This line feeds an oil pump from the sump of a horizontal pressure vessel. Dirt settles on the vessel's floor and should stay there.

Put the datum on the pump's axis, straight below the outlet hole. The vessel's underside is 309 mm above it, with a 60.7 mm hole through the 10 mm wall. The strainer ahead of the pump has a weld end facing the datum, 200 mm away along the pump's axis; it is 60.3 mm outside with a 3.9 mm wall.

Flow is 150 l/min of warm oil, and a pump must not be starved. Pressure is up to 20.7 bar, and the oil carries dissolved ammonia. The joints are permanent. 60 a year.

A pump inlet wants a short, wide path with few joints. One length of seamless P355 pipe, 60.3 × 3.9 mm, matches the strainer's weld end. A single cold bend turns it from the vessel to the pump's axis, so no elbow and no extra weld is needed.

The bend's centreline radius is 90 mm, about one and a half diameters. That leaves 110 mm straight before the strainer and 219 mm up to the vessel.

The upper end passes through the shell and stands 25 mm above its inner floor. Settled dirt stays below the mouth, at the price of a shallow layer of oil that the pump can't reach.

In the 52.5 mm bore, 150 l/min flows at 1.2 m/s. Pressure stresses the wall to only 2.07 × 60.3 / 7.8 = 16 MPa.

The part in CadQuery (millimetres):

```python
"""Suction pipe. The origin is the centre of its upper end, 344 mm straight above the brief's datum."""

import cadquery as cq

DN50_D, DN50_WALL = 60.3, 3.9
VESSEL_Z = 1195
VESSEL_R = 381
PUMP_Z = 505
SUCTION_Y, OIL_STRAINER_Y = 1500, (1080, 1300)
OIL_BEND = 90

drop = VESSEL_Z - VESSEL_R + 35 - PUMP_Z
run = SUCTION_Y - OIL_STRAINER_Y[1]

# Down from the vessel, round the bend and along to the oil strainer
path = (
    cq.Workplane("YZ")
    .lineTo(0, -(drop - OIL_BEND))
    .tangentArcPoint((-OIL_BEND, -drop), relative=False)
    .lineTo(-run, -drop)
)

result = (
    cq.Workplane("XY")
    .circle(DN50_D / 2)
    .circle(DN50_D / 2 - DN50_WALL)
    .sweep(path)
)
```
